The rear cover of a vehicle is a U of 2 mm steel sheet, 820 mm wide and 891 long outside, with upright corners of 50 mm outer radius; its open top edge is floppy, and the lid above it needs something to latch under. Design the part that stiffens this edge from inside and serves as the latch's catch, without standing above the edge, where the lid's skirt rests. The latch's cam is 20 mm wide, swings in at the middle of the rear wall with its top 3.5 mm below the edge, ends 18 mm from the wall's inner face, and pulls upward with up to 100 N. Build 60 a year, for damp air.

A flat band laid inside the edge does both jobs. It follows the sheet's inner face all round, 816 mm wide with 48 mm corners, so it also holds the cover to its shape while the two are welded.

The cam ends 18 mm from the wall. At 28 mm wide the band covers 10 mm of it. At 3 mm thick, flush with the top edge, it leaves 0.5 mm for the cam to swing under. If all 100 N acted at the band's inner edge over the cam's 20 mm, the stress would be 100 x 28 / 30 = 93 MPa, well within S235.

I cut it in one piece on the laser. Bending a strip this wide on edge would buckle it, and separate strips would need joints at the corners. The sheet left inside the U can be used for smaller parts. The band is painted together with the cover.

CAD program (OpenSCAD, mm):

```openscad
// Rear rim.

$fn = 96;

WIDTH = 820;
LENGTH = 1460;
CORNER = 50;
SHELL_T = 2;
SEAM_Y = 568;
SEAM_GAP = 1;
RIM_W = 28;
RIM_T = 3;

REAR_L = LENGTH - SEAM_Y - SEAM_GAP;

eps = 0.01;

// The outline of one end of the body, from y0 to y1, with its corners at y0 rounded.
module end_outline(x, y0, y1, r) {
    hull() {
        for (side = [-1, 1])
            translate([side * (x - r), y0 + r])
                circle(r);
        translate([-x, y0 + r])
            square([2 * x, y1 - y0 - r]);
    }
}

// A band round one end of the body.
module wrap(length, inset, t, z0, z1) {
    x = WIDTH / 2 - inset;
    translate([0, 0, z0])
        linear_extrude(z1 - z0)
            difference() {
                end_outline(x, inset, length, CORNER - inset);
                end_outline(x - t, inset + t, length + eps, CORNER - inset - t);
            }
}

wrap(REAR_L, SHELL_T, RIM_W, -RIM_T, 0);
```
